Please design the tread for the driven wheels of a light floor toy. There are two per toy, 200,000 a year.

The hub is rigid plastic. Starting from its inner edge, it is 16 mm across for 3.1 mm, then 17.2 mm across for the last 0.9 mm, where a flange ends it. The axle stands 10 mm above the floor.

The wheel turns in an opening of the toy's underside that is 21.4 mm long. It reaches from 0.8 mm inside the hub's inner edge to 0.6 mm beyond its outer face, and its corners are rounded to 1.8 mm.

Each wheel carries about 0.15 N and has to pull on smooth floors with that alone. Drive torque is 2.4 mN m running and 9.6 mN m when a child holds the toy back. Assembly should take seconds.

With only 0.15 N on the wheel, grip has to come from the surface, so the tread is a soft thermoplastic elastomer, injection moulded as a ring. It measures 20 mm across, which suits the axle's height. Thirty-six shallow grooves, 0.25 mm deep, break up the tread.

It is stretched on and needs no glue. The bore is 15.6 mm for a 16 mm hub, a stretch of 2.5 %. A step in the bore fits over the flange, which stops the tyre from creeping outward and sets its place. Whether the stretch alone holds at 9.6 mN m is to be tested.

Stretching also swells the outside to about 20.3 mm, so roughly 0.5 mm is left at each end of the opening. The shoulders are cut back by 0.8 mm to clear its rounded corners.

The model, in build123d:

```python
"""Tyre. Drawn free; it is stretched over the hub, and holds by that alone.

The axle lies along z, which runs outward from the middle of the toy; the hub's inner edge is at z = 10.5.
"""

from build123d import *

WHEEL_D, WHEEL_W, TRACK, TREADS = 20, 4, 25, 36
HUB_D, HUB_FLANGE, FLANGE_T, TYRE_STRETCH, TYRE_SHOULDER = 16, 0.6, 0.9, 0.025, 0.8
WHEEL_Y = ((TRACK - WHEEL_W) / 2, (TRACK + WHEEL_W) / 2)


def turned(profile):
    with BuildPart() as part:
        with BuildSketch(Plane.XZ):
            Polygon(*profile, align=None)
        revolve(axis=Axis.Z)
    return part.part


(inner, outer), r, tread = WHEEL_Y, HUB_D / 2, WHEEL_D / 2
seat = r * (1 - TYRE_STRETCH)
with BuildPart() as tyre:
    add(turned([(seat, inner), (tread - TYRE_SHOULDER, inner), (tread, inner + TYRE_SHOULDER), (tread, outer - TYRE_SHOULDER), (tread - TYRE_SHOULDER, outer),
                (r + HUB_FLANGE, outer), (r + HUB_FLANGE, outer - FLANGE_T), (seat, outer - FLANGE_T)]))
    with BuildSketch(Plane.XY.offset(inner)):
        with PolarLocations(tread + 0.15, TREADS, start_angle=180 / TREADS):
            Circle(0.4)
    extrude(amount=WHEEL_W, mode=Mode.SUBTRACT)

result = tyre.part
```
